- Floor of a six-arm drone's hub. Datum: hub centre, x to the right as seen from the front, y to the rear.
- Six arm roots stand on it every 60° from x, each 54 mm wide, with M4 threads at radius 126 and 137, 20 mm either side of the arm's line. Each pulls outward with 700 N.
- Four leg sockets hang below, with M4 threads at x = ±64.9 and ±86.9, y = ±45.5 and ±58.5. A hard landing bends the plate with 61.5 N m from each side.
- Folded arms come to rest on its edge at radius 143.9; the two on the x axis at 149.2. Each touches with its heel, there a lug 13.8 mm wide with its underside rounded to 36.2 mm diameter.
- Side panels have tabs 2 x 20 mm at radius 122, midway between arms.
- M3 screws: six at radius 54 (from 30°); four at radius 118 (42, 138, 219, 321°); two at (0, 75) and (-18, 75).
- Grommet holes: 22 mm at (0, 100); 12 mm at (-14, -84) and (100, -8).
- 300 a year, outdoors.

The plate is flat with many holes, so it is laser-cut from 6061 sheet and anodised.

Landing sets the thickness. Across the middle, about 236 mm of width is left between the holes. At 3 mm that gives 236 x 3²/6 = 355 mm³, and 61.5 N m makes 173 MPa. At 2 mm it would be 390 MPa, beyond the alloy's yield of about 275. Stress is higher next to the sockets, so a drop test must confirm it.

The outline is a hexagon with faceted sides, carried out to radius 146 under each root. On the x axis a 24 mm wide tongue reaches 151 mm, because those two arms stop earlier. Each resting place is a hollow of the heel's own 36.2 mm diameter, about 2 mm deep, so the folded arm lies in a seat and not on a point.

Tab slots have 0.2 mm of play all round. Screw holes are 4.5 mm for M4 and 3.4 mm for M3.

The part in build123d (millimetres):

```python
"""Lower plate."""

from math import cos, radians, sin, tan
from build123d import *

CLEAR_M3 = 3.4
CLEAR_M4 = 4.5
SLEEVE_WALL = 0.3
ARMS = range(6)
ARM_ANGLES = [(240 - 60 * k) % 360 for k in ARMS]
DIHEDRAL = 10
ROOT_R, ROOT_Z = 145, 597  # the arm's axis at the root's face
BELLY_Z, BELLY_T = 563, 3
DECK_Z = 622
FLOOR_Z = BELLY_Z + BELLY_T
BELLY_REACH = 146
FOLD_SEAT_W, FOLD_SEAT_DEPTH = 24, 2
HUB_ROWS = [(FLOOR_Z, 129), (ROOT_Z, 141), (DECK_Z, 137)]  # height, radius at which a side panel meets a root
FACET_RISE, FACET_RUN = 11.5, 23.5
SHELL_WALL = 2
PANEL_BACK = 121
TAB_W = 20
TAB_PLAY = 0.2
POST_R = 118
POST_ANGLES = (42, 138, 219, 321)  # the rear pair stands closer, so that the cover and its compass fit one way only
GROMMETS = {"power": ((0, 100), 22, 16), "radio": ((-14, -84), 12, 8), "receiver": ((100, -8), 12, 8)}  # place, hole, bore
ROOT_W = 54
PIN_X = -5
PIN_Z = -17
ROOT_SCREW_Y = 20
ROOT_FOOT_SCREWS = (126, 137)
FOLD, SIDE_FOLD = 91.5, 71  # the lower plate stops the two side arms short of the logger's aerials
FOLDS = [FOLD if angle % 180 else SIDE_FOLD for angle in ARM_ANGLES]
HEEL_HEAD_D = 36.2
SPLAY = 21
LEG_Y = 52
SKID_X = 281
BUMPER_D = 36
SKID_Z = BUMPER_D / 2 + SLEEVE_WALL
HIP_X = SKID_X - (BELLY_Z - SKID_Z) * tan(radians(SPLAY))
HIP_SCREWS = [(x, y) for x in (-7, 15) for y in (-6.5, 6.5)]
BOARD_SCREW_R = 54
TERMINAL_Y = 10
TERMINAL_PITCH = 18
SENSOR_Y = 75
SENSOR_SCREW_X = 9


def level(z):
    return Plane.XY.offset(z)


def turn(point, angle):
    x, y = point
    return x * cos(radians(angle)) - y * sin(radians(angle)), x * sin(radians(angle)) + y * cos(radians(angle))


def ring_of(radius, angles):
    return [turn((radius, 0), a) for a in angles]


def panel_line(radius, gap=0):
    """The three facets between two roots, for a panel that faces +x."""
    x, y = turn((radius, ROOT_W / 2 + gap), -30)
    return [(x, y), (x + FACET_RISE, y + FACET_RUN), (x + FACET_RISE, -y - FACET_RUN), (x, -y)]


def hub_outline(radius, z, inset=0):
    with BuildSketch(level(z)) as sketch:
        Polygon(*[turn(p, 30 + 60 * k) for k in ARMS for p in panel_line(radius)], align=None)
        if inset:
            offset(amount=-inset, kind=Kind.INTERSECTION)
    return sketch.sketch


def tab_slots():
    with BuildSketch() as sketch:
        with PolarLocations(PANEL_BACK + SHELL_WALL / 2, 6, start_angle=30):
            Rectangle(SHELL_WALL + 2 * TAB_PLAY, TAB_W + 2 * TAB_PLAY)
    return sketch.sketch


def root_screws(radii):
    return [turn((r, side * ROOT_SCREW_Y), a) for a in ARM_ANGLES for r in radii for side in (-1, 1)]


POSTS = ring_of(POST_R, POST_ANGLES)
BOARD_SCREWS = ring_of(BOARD_SCREW_R, range(30, 360, 60))
HIPS = [(side, y) for side in (1, -1) for y in (-LEG_Y, LEG_Y)]
TERMINALS = [(side * TERMINAL_PITCH / 2, TERMINAL_Y) for side in (-1, 1)]  # plus, minus
SENSOR_AT = (TERMINALS[0][0], SENSOR_Y)
SENSOR_SCREWS = [(SENSOR_AT[0] + side * SENSOR_SCREW_X, SENSOR_Y) for side in (-1, 1)]


def fold_seat(fold):
    """The radius at which the heel's round underside meets the top of the lower plate, with the arm folded so far."""
    (x, z), droop = turn((PIN_X, PIN_Z), DIHEDRAL), radians(fold - DIHEDRAL)
    return ROOT_R + x + (ROOT_Z + z - FLOOR_Z) / tan(droop) - (HEEL_HEAD_D / 2 + PIN_Z) / sin(droop)


radius = HUB_ROWS[0][1]
with BuildPart() as plate:
    with BuildSketch() as shape:
        add(hub_outline(radius, 0))
        with PolarLocations((radius + BELLY_REACH) / 2 - 1, 6):
            Rectangle(BELLY_REACH - radius + 2, ROOT_W)
        with PolarLocations(fold_seat(SIDE_FOLD) + FOLD_SEAT_DEPTH, 2):
            Rectangle(FOLD_SEAT_W, FOLD_SEAT_W, align=(Align.MAX, Align.CENTER))
        fillet(shape.vertices(), 2)
        with Locations(*[turn((fold_seat(fold) + HEEL_HEAD_D / 2, 0), angle) for fold, angle in zip(FOLDS, ARM_ANGLES)]):  # seats for the folded arms
            Circle(HEEL_HEAD_D / 2, mode=Mode.SUBTRACT)
        add(tab_slots(), mode=Mode.SUBTRACT)
        with Locations(*root_screws(ROOT_FOOT_SCREWS), *[(side * (HIP_X + x), at + y) for side, at in HIPS for x, y in HIP_SCREWS]):
            Circle(CLEAR_M4 / 2, mode=Mode.SUBTRACT)
        with Locations(*POSTS, *BOARD_SCREWS, *SENSOR_SCREWS):
            Circle(CLEAR_M3 / 2, mode=Mode.SUBTRACT)
        for at, hole, _ in GROMMETS.values():
            with Locations(at):
                Circle(hole / 2, mode=Mode.SUBTRACT)
    extrude(amount=BELLY_T)

result = plate.part
```
